At its belt end, a coil winder's motor needs a cover that carries the armature's bearing and lets the cooling air out, but no finger in. Measured outward from the end of the steel shell, which is 110 mm across with a 106 mm register 5.95 mm deep, a 17 x 40 x 12 mm bearing lies from 10 to 22 mm on a 17 mm shaft, an 84 mm fan ends at 8.5 mm, and a pulley starts at 29 mm; a 1 mm baffle has to be clamped in the register, and two M5 tie rods, 47.5 mm left and right of the axis, end at 23 mm. The bearing carries about 190 N from the belt and a light axial preload, the armature has 0.75 mm of air round it, and 2,000 are needed yearly.

Vents, ribs and a bearing housing in one thin-walled piece suit die casting, in A380 with a 3 mm end wall.

- The 105.94 mm spigot and the 40 mm bearing seat are turned in one chucking, so they share an axis. Any error between them would come off the 0.75 mm air gap.
- The spigot is 5 mm long. With the 1 mm baffle that makes 6 mm in a 5.95 mm register, so the baffle is squeezed tight.
- Behind the bearing a step 3 mm wide stops the outer ring only. The 18 mm hole leaves 0.5 mm round the shaft.
- The bearing's housing reaches inward to 10 mm, 1.5 mm short of the fan, and outward to 25 mm, 4 mm short of the pulley.
- Sixteen arc slots, 2.4 mm wide, let air out and keep fingers out. Two ribs stiffen the upright web between them.
- The tie rods' nuts sit in notches at the rim, on seats at 17 mm.

The part in CadQuery (millimetres):

```python
"""Drive shield. Die casting that carries the 6203 bearing (40 H7); z runs outward from the shell's end."""

import math

import cadquery as cq

CLEAR = {3: 3.4, 4: 4.5, 5: 5.5, 6: 6.6}  # ISO 273 medium
LEAD_IN = 0.5
ROOT_R = 0.8  # where ribs and posts grow from a moulded or die-cast wall
BEARING_6203 = (17, 40, 12)
MOTOR_D = 110
SHELL_BORE, SPIGOT_D, SPIGOT_L, SPIGOT_PLAY, SHIELD_WALL = 102, 106, 5, 0.06, 3
DRIVE_L, DRIVE_BAND, DRIVE_FACE_D, DRIVE_HUB = 22.5, 11.5, 107.5, (50, 25)
VENT_W, VENT_R, VENT_PITCH, VENT_ROWS = 2.4, 0.8, 5, 4
DIE_DRAFT, DIE_R, SHIELD_RIB = 5, 1.5, (3, 5)  # short walls, corners and ribs of the shields
DRIVE_VENTS = (27.5, 7, 19.5)
TIE_R = 47.5
TIE_SEAT = 17
TIE_POCKET_D = 12.5
BEARING_SHOULDER = (3, 0.7)  # width and height of the step that the 6203's outer ring bears on


def drafted(sketch, base, height, draft):
    """Solids from a sketch at z = base; a positive draft narrows them towards their far end."""
    solids = []
    for face in sketch:
        outline = face.outerWire()
        far = outline.offset2D(-abs(height) * math.tan(math.radians(draft)), "intersection")[0]
        solids.append(cq.Solid.makeLoft([
            outline.moved(cq.Location((0, 0, base))),
            far.moved(cq.Location((0, 0, base + height))),
        ]))
    return cq.Compound.makeCompound(solids)


def vents(first, upright, level):
    """Four quadrants of concentric arc slots between an upright and a level web."""
    slots = cq.Sketch()
    for row in reversed(range(VENT_ROWS)):
        slots = slots.circle(first + row * VENT_PITCH + VENT_W / 2)
        slots = slots.circle(first + row * VENT_PITCH - VENT_W / 2, mode="s")
    return (
        slots.rect(2 * upright, MOTOR_D, mode="s")
        .rect(MOTOR_D, 2 * level, mode="s")
        .vertices()
        .fillet(VENT_R)
    )


def shield_ribs(floor, inner, outer):
    """Two ribs that hang from a shield's end wall, behind its upright web."""
    middle = (inner + outer) / 2
    ribs = cq.Sketch().push([(0, middle), (0, -middle)]).rect(SHIELD_RIB[0], outer - inner)
    return drafted(ribs, floor, -SHIELD_RIB[1], DIE_DRAFT)


def level_band(y):
    """Selects the profile's corners at one height."""
    return cq.selectors.BoxSelector((0, y - 0.1, -1), (MOTOR_D, y + 0.1, 1))


def pad_root(edge):
    """Edges where the tie rods' pads meet the wall and the floor."""
    c = edge.Center()
    near = 37 < abs(c.x) < inside and abs(c.y) < 10 and TIE_SEAT - SHIELD_WALL - 0.1 < c.z < floor + 0.1
    return near and (c.z > floor - 1 or abs(c.x) > 49)


def rib_root(edge):
    """Edges where the ribs meet the walls and the floor."""
    c = edge.Center()
    low = floor - SHIELD_RIB[1]
    near = abs(c.x) < 2 and seat + 1 < abs(c.y) < inside and low - 0.1 < c.z < floor + 0.1
    return near and (c.z > low + 0.1 or abs(c.x) < 0.5)


def pocket_root(edge):
    """Edges round the floors of the nuts' pockets, without the open side."""
    c = edge.Center()
    return abs(c.z - TIE_SEAT) < 0.01 and TIE_R - TIE_POCKET_D < abs(c.x) < inside and abs(c.y) < 7


rim, spigot, inside, floor = MOTOR_D / 2, (SPIGOT_D - SPIGOT_PLAY) / 2, SHELL_BORE / 2, DRIVE_L - SHIELD_WALL
(hub_d, end), (bore, seat_d, width) = DRIVE_HUB, BEARING_6203
seat, stop, eye = seat_d / 2, end - SHIELD_WALL, bore / 2 + 0.5
mouth, shoulder, relief = stop - width, seat - BEARING_SHOULDER[0], stop + BEARING_SHOULDER[1]

half = (
    cq.Sketch()
    .polygon([
        (inside, -SPIGOT_L), (spigot - LEAD_IN, -SPIGOT_L), (spigot, LEAD_IN - SPIGOT_L), (spigot, 0), (rim, 0),
        (rim, DRIVE_BAND), (rim - 0.5, DRIVE_BAND), (DRIVE_FACE_D / 2, DRIVE_L), (hub_d / 2 + 0.3, DRIVE_L),
        (hub_d / 2, end), (eye, end), (eye, relief), (shoulder, relief), (shoulder, stop), (seat, stop),
        (seat, mouth + LEAD_IN), (seat + LEAD_IN, mouth), (seat + 3, mouth), (seat + 3.5, floor), (inside - 0.8, floor),
        (inside, -SPIGOT_L),
    ])
    .vertices(level_band(floor) + level_band(DRIVE_L))
    .fillet(DIE_R)
)
shield = cq.Workplane("XZ").placeSketch(half).revolve(360, (0, 0, 0), (0, 1, 0))

# Pads for the tie rods' nuts, sunk in notches at the rim
ties = [(TIE_R + 5, 0), (-TIE_R - 5, 0)]
pads = (
    cq.Sketch()
    .push(ties)
    .slot(10, TIE_POCKET_D + 5)
    .reset()
    .rect(2 * (inside + 0.5), MOTOR_D, mode="i")
)
shield = shield.union(drafted(pads, TIE_SEAT - SHIELD_WALL, DRIVE_L - TIE_SEAT + 0.5, -DIE_DRAFT))
shield = shield.edges().filter(pad_root).fillet(ROOT_R)

shield = shield.union(shield_ribs(floor, seat + 1, inside + 0.5))
shield = shield.edges().filter(rib_root).fillet(ROOT_R)

pockets = cq.Sketch().push(ties).slot(10, TIE_POCKET_D)
shield = shield.cut(drafted(pockets, TIE_SEAT, DRIVE_L - TIE_SEAT, -DIE_DRAFT))
shield = shield.edges().filter(pocket_root).fillet(ROOT_R)

holes = (
    cq.Workplane("XY", origin=(0, 0, -SPIGOT_L))
    .pushPoints([(TIE_R, 0), (-TIE_R, 0)])
    .circle(CLEAR[5] / 2)
    .extrude(SPIGOT_L + end)
)
shield = shield.cut(holes)
shield = shield.cut(drafted(vents(*DRIVE_VENTS), DRIVE_L, -SHIELD_WALL, DIE_DRAFT))

result = shield
```
